Two nested coil springs push on this disc, which passes their force to a pull rod in a robot's balancer. Take the outer spring's end as zero and forward, into the springs, as positive. The outer spring is Ø236 mm of 25 mm wire and pushes with up to 19.4 kN; the inner one, Ø178 mm of 20 mm wire, ends at +10 and pushes with 12.9 kN. The Ø40 mm rod ends at +4 and has an M20 thread for a screw from behind; a buffer ring on it bears on the disc at +20. At the end of travel the cylinder's rear wall is at -21.8, with a 20 mm inside corner to its Ø244 mm bore, and a cap over its Ø76 mm opening is at -37.8. We need 300 a year.

Each spring needs a flat seat and something to keep it central. The disc rises in two 10 mm steps, Ø184 and Ø136, each 2 mm smaller than the inside of its spring.

The largest diameter is 226 mm, less than the spring's 236. At the end of travel a full-size disc would run into the cylinder's rounded corner; at 226 it clears by 2 mm. The wire's centre line, at Ø211, is still fully backed.

Behind the outer seat the disc is 16 mm thick. The M20 head then ends at -36, just inside the cap. A Ø40.05 socket, 16 mm deep, centres the rod, and a Ø22 hole lets the screw clamp 20 mm of steel against the rod's end.

The springs' push reaches the rod through the screw's head. Round its Ø30 edge the disc is 20 mm thick, and 32,300 N / (π × 30 × 20 mm²) gives 17 MPa in shear. C45 bar, turned and blackened, carries that easily.

The model, in build123d:

```python
"""Spring disc. Forward is +z, and the outer spring's end, which the brief takes as zero, is at z = -231."""

from math import copysign, radians, tan
from typing import NamedTuple
from build123d import *

CENTRE = ((0, 0),)
LEAD_IN = 0.5  # chamfer on shaft ends, spigots and seats, and on the cut edges that a hand meets
O_RING_LEAD = (2.5, 20)  # length and angle of a bore's lead-in for an O-ring, ISO 3601-2
DRILL_CONE = 1 / tan(radians(59))  # depth of a drill's point, by its radius


class Seat(NamedTuple):
    """A machined round recess, from top to floor along its frame's axis."""

    frame: Plane
    d: float
    top: float
    floor: float
    cored: float = 0  # diameter that is open before this cut
    mouth: float | None = None  # where a fit has its lead-in
    spots: tuple = CENTRE
    sealed: bool = False  # an O-ring passes its mouth

    @property
    def lead_in(self):
        """Width and length."""
        return (O_RING_LEAD[0] * tan(radians(O_RING_LEAD[1])), O_RING_LEAD[0]) if self.sealed else (LEAD_IN, LEAD_IN)


class Flat(NamedTuple):
    """A machined face, between two corners in its frame."""

    frame: Plane
    low: tuple
    high: tuple
    top: float
    floor: float


class EdgeBreak(NamedTuple):
    """A chamfer round the outside of the face that a seat or a flat leaves."""

    of: Seat | Flat

    def outline(self, part):
        floor = self.of.frame.offset(self.of.floor)
        level = [face for face in part.faces().filter_by(floor) if abs(floor.to_local_coords(face.center()).Z) < 0.01]
        return max(level, key=lambda face: face.area).outer_wire()


class Turned(NamedTuple):
    """A round piece along z: steps of (diameter, where the step ends), outside and inside."""

    start: float
    outside: tuple
    inside: tuple = ()
    groove: tuple = ()  # for a circlip, an O-ring or a set screw: diameter, from, to
    crown: tuple = ()  # (radius, z) of a mitre gear's cones, after the last step
    relief: tuple = ()  # a groove in the bore, into which a keyway runs out: diameter, from, to
    funnel: tuple = ()  # a long lead-in at the bore's start: diameter, length

    @property
    def end(self):
        return (self.crown or self.outside)[-1][1]

    def line(self, inside=False):
        """The outer or inner contour as (radius, z), with a lead-in on every edge."""
        steps, out = (self.inside, -1) if inside else (self.outside, 1)
        if not steps:
            return [(0, self.start), (0, self.end)]
        points, z = [], self.start
        for k, (d, end) in enumerate(steps):
            first = k == 0 or out * (d - steps[k - 1][0]) > 2 * LEAD_IN
            last = out * (d - steps[k + 1][0]) > 2 * LEAD_IN if k + 1 < len(steps) else inside or not self.crown
            points += [(d / 2 - out * LEAD_IN, z), (d / 2, z + LEAD_IN)] if d and first else [(d / 2, z)]
            points += [(d / 2, end - LEAD_IN), (d / 2 - out * LEAD_IN, end)] if d and last else [(d / 2, end)]
            z = end
        if inside and self.funnel:
            points[:2] = (self.funnel[0] / 2, self.start), (steps[0][0] / 2, self.start + self.funnel[1])
        return points if inside else points + list(self.crown)


BARREL_Z = (-315, 378)
ROD_D = 40
PISTON_Z = -231
SPRINGS = ((236, 25, 12, 975, "right"), (178, 20, 14.5, 855, "left"))
SPRING_PILOTS, SPRING_STEP = tuple(outside - 2 * wire - 2 for outside, wire, *_ in SPRINGS), 10
SPRING_SEATS = tuple((PISTON_Z + k * SPRING_STEP, BARREL_Z[1] - k * SPRING_STEP) for k in range(3))
PISTON = Turned(
    PISTON_Z - 16, ((226, PISTON_Z), (SPRING_PILOTS[0], SPRING_SEATS[1][0]), (SPRING_PILOTS[1], SPRING_SEATS[2][0])),
    ((22, PISTON_Z + 4), (ROD_D + 0.05, SPRING_SEATS[2][0])),
)


def disc(frame, d, z0, z1, bore=0, spots=CENTRE, mode=Mode.ADD):
    with BuildSketch(frame.offset(z0)) as round_:
        with Locations(*spots):
            Circle(d / 2)
            if bore:
                Circle(bore / 2, mode=Mode.SUBTRACT)
    return extrude(round_.sketch, z1 - z0, dir=frame.z_dir, mode=mode)


def prism(frame, outline, z0, z1, mode=Mode.ADD, taper=0):
    return extrude(frame.offset(z0) * outline, abs(z1 - z0), dir=frame.z_dir * copysign(1, z1 - z0), taper=taper, mode=mode)


def spun(frame, outline, mode=Mode.ADD):
    """A half section (radius, z), turned about the frame's axis."""
    section = Plane(frame.origin, x_dir=frame.x_dir, z_dir=-frame.y_dir)
    return revolve(section * outline, Axis(frame.origin, frame.z_dir), mode=mode)


def shape(*corners):
    """A polygon; a corner with a third number is rounded to that radius."""
    with BuildSketch() as polygon:
        with BuildLine():
            Polyline(*(c[:2] for c in corners), close=True)
        make_face()
        for x, y, radius in (c for c in corners if len(c) == 3):
            fillet(polygon.vertices().sort_by_distance((x, y, 0))[0], radius)
    return polygon.sketch


def turned(piece):
    spun(Plane.XY, shape(*piece.line(), *piece.line(inside=True)[::-1]))
    if piece.relief:
        disc(Plane.XY, *piece.relief, mode=Mode.SUBTRACT)


def machine(*cuts):
    """Takes faces, seats, edges and holes off the part that is being built."""
    for cut in cuts:
        if isinstance(cut, EdgeBreak):
            chamfer(cut.outline(solids().sort_by(SortBy.VOLUME)[-1]).edges(), LEAD_IN)
            continue
        if isinstance(cut, Flat):
            (u0, v0), (u1, v1) = cut.low, cut.high
            prism(cut.frame, shape((u0, v0), (u1, v0), (u1, v1), (u0, v1)), cut.top, cut.floor, Mode.SUBTRACT)
            continue
        r = cut.d / 2
        if isinstance(cut, Seat):
            way = copysign(1, cut.floor - cut.top)
            wide, long = cut.lead_in
            mouth = [(r, cut.top)] if cut.mouth is None else [(r + wide, cut.top), (r + wide, cut.mouth), (r, cut.mouth + way * long)]
            wall = [*dict.fromkeys(mouth), (r, cut.floor), (0, cut.floor)]
        else:
            way = copysign(1, cut.bottom - cut.top)
            run_out = cut.top + way * cut.thread
            mouth = [(cut.tap / 2, cut.top), (cut.tap / 2, run_out), (r, run_out)] if cut.tap else [(r, cut.top)]
            if cut.countersunk:
                mouth[:1] = (mouth[0][0] + LEAD_IN, cut.top), (mouth[0][0], cut.top + way * LEAD_IN)
            wall = [*mouth, (r, cut.bottom), (0, cut.bottom + way * r * DRILL_CONE)]
        with BuildPart() as tool:
            spun(Plane.XY, shape((0, cut.top), *wall))
        add([tool.part.moved(cut.frame.location * Pos(*spot)) for spot in cut.spots], mode=Mode.SUBTRACT)


def round_piece(piece, *cuts):
    with BuildPart() as part:
        turned(piece)
        if piece.groove:
            cut_groove(piece)
        machine(*cuts)
    return part.part


def cut_groove(piece):
    d, z0, z1 = piece.groove
    disc(Plane.XY, 2 * d, z0, z1, d, mode=Mode.SUBTRACT)


result = round_piece(PISTON)
```
